- Job: compound gear that passes torque from the second gear to the output wheel of a winch servo, 3:1 in and 2.5:1 out.
- Datum: top of the gear deck.
- Turns on a fixed 1.76 mm steel pin, between a 2.8 mm hub at height 4.35 and a 3.8 mm boss whose face is at 12.05.
- Input: 8-tooth pinion, module 0.6, 25°, shift +0.25, height 9.6 to 13.0, axis 9.6 mm away.
- Output: 20-tooth PA6-GF30 wheel, module 0.8, 25°, shift −0.25, height 3.8 to 9.6, axis 11.2 mm away on the opposite side. Its shaft, 3.3 mm in radius, continues upward.
- A bearing housing overhangs at 13.3.
- Load: 35 N in and 75 N out at stall; about 47 and 112 N in a gust. 207 rpm, greased, damp air.
- The input pinion is PA6-GF30 too.
- Quantity: 30,000 a year.

The ratios and centres call for a 24-tooth wheel above an 8-tooth pinion. Both mates are glass-filled nylon, so I use glass-filled PBT: it is strong enough, takes up little water and avoids running a plastic against itself.

The pinion is 5.7 mm long and meshes over 5.2 mm with the output wheel. Its root stress is about 64 MPa at stall by estimate, and 96 MPa in a gust, which has to be tested. The 1.8 mm bore leaves 1.58 mm of wall under the teeth.

The wheel is 2.9 mm wide and 15.3 mm across, which passes the output shaft with 0.26 mm to spare. A recess 9.6 mm wide and 1 mm deep in its top lets the pin's boss reach in. The sprue also stands there, in the middle, so the melt reaches all teeth together. A countersink then removes it, and the bore is reamed.

The model, in CadQuery:

```python
"""Third gear. PBT-GF30: pinion below, wheel above; the origin lies in the pinion's lower face, 4.4 above the top of the gear deck"""

from math import acos, cos, hypot, radians, sin, tan, pi
import cadquery as cq

LEAD_IN = 0.3
BORE_LEAD_IN = 0.15
ROOM_R = 0.6


class Stage:
    def __init__(self, module, pinion, wheel, angle, shift, thinning, room):
        self.module, self.pinion, self.wheel = module, pinion, wheel
        self.angle, self.shift, self.thinning, self.room = angle, shift, thinning, room


SECOND_STAGE = Stage(0.6, 8, 24, 25, 0.25, 0.05, 0.15)  # 35 N and 68 MPa at stall
LAST_STAGE = Stage(0.8, 8, 20, 25, 0.25, 0.05, 0.15)  # 75 N and 64 MPa at stall, 96 MPa when the line overhauls the motor
TIP_TRIM = 0.08  # modules off each pinion's tip


def polar(r, degrees):
    return r * cos(radians(degrees)), r * sin(radians(degrees))


DECK_TOP = 22.6
MIDDLE_BORE = 1.8
DECK_GAP, FACE_GAP = 0.3, 0.5
FIRST_WHEEL_W = 1.2
SECOND_WHEEL_W = 1.9
THIRD_WHEEL_W = 2.9
THIRD_PINION_W = 5.7
FIRST_FOOT = DECK_TOP + DECK_GAP
SECOND_FOOT = FIRST_FOOT + FIRST_WHEEL_W + FACE_GAP
THIRD_FOOT = SECOND_FOOT + SECOND_WHEEL_W + FACE_GAP
THIRD_STEP = THIRD_FOOT + THIRD_PINION_W
GEARS_TOP = THIRD_STEP + THIRD_WHEEL_W
THIRD_RECESS = (9.6, 1)


def tip_radius(stage, pinion):
    return stage.module * (stage.pinion / 2 + 1 + stage.shift - TIP_TRIM if pinion else stage.wheel / 2 + 1 - stage.shift)


def teeth(stage, pinion, toward, z):
    """The outline of a stage's pinion or wheel at height z: a pinion turns a tooth toward its mate, a wheel a gap."""
    m, count, shift = (stage.module, stage.pinion, stage.shift) if pinion else (stage.module, stage.wheel, -stage.shift)
    alpha, pitch, step = radians(stage.angle), m * count / 2, 360 / count
    depth = (1 if pinion else 1 - TIP_TRIM) - shift  # how far the mate's tips reach under the pitch circle, in modules
    base, tip, root = pitch * cos(alpha), tip_radius(stage, pinion), pitch - m * (depth + stage.room)
    foot = hypot(base, max(pitch * sin(alpha) - m * depth / sin(alpha), 0))  # the involute ends here, and a full round joins the flanks
    flank = foot + 0.4 * (tip - foot)
    thickness = m * (pi / 2 + 2 * shift * tan(alpha) - stage.thinning)

    def point(r, middle, side):
        roll = acos(min(base / r, 1))
        half = thickness / (2 * pitch) + tan(alpha) - alpha - tan(roll) + roll
        return polar(r, middle + side * half * 180 / pi)

    first = toward + (0 if pinion else step / 2)
    outline = cq.Workplane("XY", origin=(0, 0, z)).moveTo(*point(foot, first, -1))
    for k in range(count):
        a = first + step * k
        outline = (
            outline.threePointArc(point(flank, a, -1), point(tip, a, -1))
            .threePointArc(polar(tip, a), point(tip, a, 1))
            .threePointArc(point(flank, a, 1), point(foot, a, 1))
            .threePointArc(polar(root, a + step / 2), point(foot, a + step, -1))
        )
    return outline.close()


def turned(points):
    """A solid of (radius, z) points, revolved about Z."""
    return cq.Workplane("XZ").polyline(points).close().revolve(360, (0, 0, 0), (0, 1, 0))


def gear_bore(d, gate, end):
    """The room of a gear's reamed bore: a countersink takes the sprue away at one face, and the other has a moulded lead-in."""
    way, r = (1 if end > gate else -1), d / 2
    return turned([(0, gate), (r + LEAD_IN, gate), (r, gate + way * LEAD_IN),
                   (r, end - way * BORE_LEAD_IN), (r + BORE_LEAD_IN, end), (0, end)])


top = GEARS_TOP - THIRD_FOOT
recess_d, recess = THIRD_RECESS
floor = top - recess
floor_r = recess_d / 2 - recess * tan(radians(2))
pocket = (
    turned([(0, floor), (floor_r, floor), (recess_d / 2, top), (0, top)])
    .faces("<Z").edges().fillet(ROOM_R)
)

gear = (
    teeth(LAST_STAGE, True, 90, 0).extrude(THIRD_PINION_W)
    .union(teeth(SECOND_STAGE, False, -90, THIRD_PINION_W).extrude(THIRD_WHEEL_W))
    .cut(pocket)
    .cut(gear_bore(MIDDLE_BORE, floor, 0))
)

result = gear
```
